In a servo's reduction train this gear turns freely on a fixed 1.38 mm pin, takes drive from a small pinion and passes it to the output wheel. With its underside as zero, the driving pinion (9 teeth, module 0.25, 20°, shift +0.5) is 5.75 mm away and spans -0.25 to 1.45 mm; the driven brass wheel (32 teeth, module 0.3, shift -0.4) is 6.45 mm away on the other side and spans 1.6 to 5.1 mm, over a 2.8 mm shaft on the same axis. The reductions are about 4.1 in and 2.9 out, the torque is 0.13 N m at stall, and a fixed face at 5.25 mm limits the length. Grease is put in once, for life, and 200,000 gears are needed a year.

The output wheel starts only 0.3 mm above this gear's own wheel, so pinion and wheel must meet face to face. A hob could not run out there. The gear is therefore metal injection moulded in one piece from 42CrMo4, then broached and hardened; the volume carries the mould.

The wheel has 37 teeth of module 0.25, 1.3 mm wide. Its 9.52 mm tip circle passes the 2.8 mm shaft with 0.29 mm to spare. The pinion has 11 teeth of module 0.3 and is 3.8 mm long, so it covers the driven wheel's whole face. It carries 0.13 / 0.00165 = 79 N at stall before friction in the mesh. A shift of +0.4 thickens the teeth at the root and leaves 0.7 mm of wall over the bore.

The bore is 1.4 mm, 0.02 mm over the pin. At 5.1 mm long, the gear has 0.15 mm of end play.

The model, in CadQuery:

```python
"""Third gear. Its pinion turns a gap toward the output wheel's tooth."""

import math
import cadquery as cq


class Teeth:
    def __init__(self, module, count, shift, tip_d, face, thinned):
        self.module = module
        self.count = count
        self.shift = shift
        self.tip_d = tip_d
        self.face = face
        self.thinned = thinned


THIRD_WHEEL = Teeth(0.25, 37, -0.5, 9.52, 1.3, 0.025)
THIRD_PINION = Teeth(0.3, 11, 0.4, 4.12, 3.8, 0.01)
PRESSURE_ANGLE = 20
LEAD_IN = 0.1
THIRD_L = 5.1
LONG_BORE = 1.4


def level(z):
    return cq.Workplane("XY", origin=(0, 0, z))


def polar(radius, angle):
    return radius * math.cos(angle), radius * math.sin(angle)


def root_d(teeth):
    return teeth.module * (teeth.count - 2.5 + 2 * teeth.shift)


def toothed_outline(plane, teeth):
    """Involute teeth, the first on +X; each flank is two arcs through five points of the involute, and radial below the base circle."""
    angle = math.radians(PRESSURE_ANGLE)
    pitch_r = teeth.module * teeth.count / 2
    base_r, root_r, tip_r = pitch_r * math.cos(angle), root_d(teeth) / 2, teeth.tip_d / 2
    thickness = teeth.module * (math.pi / 2 + 2 * teeth.shift * math.tan(angle)) - teeth.thinned
    pitch = 2 * math.pi / teeth.count

    def half_angle(r):
        at = math.acos(min(1, base_r / r))
        return thickness / (2 * pitch_r) + math.tan(angle) - angle - math.tan(at) + at

    flank = [(r, half_angle(r)) for r in (base_r + (tip_r - base_r) * share for share in (0, 0.15, 0.35, 0.65, 1))]
    foot = flank[0][1]
    outline = plane.moveTo(*polar(root_r, -foot))
    for middle in (k * pitch for k in range(teeth.count)):
        rise = [polar(r, middle - a) for r, a in flank]
        fall = [polar(r, middle + a) for r, a in reversed(flank)]
        outline = (
            outline.lineTo(*rise[0])
            .threePointArc(rise[1], rise[2])
            .threePointArc(rise[3], rise[4])
            .threePointArc(polar(tip_r, middle), fall[0])
            .threePointArc(fall[1], fall[2])
            .threePointArc(fall[3], fall[4])
            .lineTo(*polar(root_r, middle + foot))
            .threePointArc(polar(root_r, middle + pitch / 2), polar(root_r, middle + pitch - foot))
        )
    return outline.close()


wheel = THIRD_WHEEL
pinion = THIRD_PINION
length = THIRD_L
bore = LONG_BORE
pinion_turn = 180 / THIRD_PINION.count

pinion_teeth = (
    toothed_outline(level(length - pinion.face), pinion)
    .extrude(pinion.face)
    .rotate((0, 0, 0), (0, 0, 1), pinion_turn)
)
gear = (
    toothed_outline(level(0), wheel)
    .extrude(wheel.face)
    .union(pinion_teeth)
    .faces(">Z")
    .workplane(origin=(0, 0, 0))
    .hole(bore)
)
bore_mouth = cq.selectors.BoxSelector((-bore, -bore, -LEAD_IN), (bore, bore, LEAD_IN), boundingbox=True)
gear = gear.faces("<Z").edges(bore_mouth).chamfer(LEAD_IN)

result = gear
```
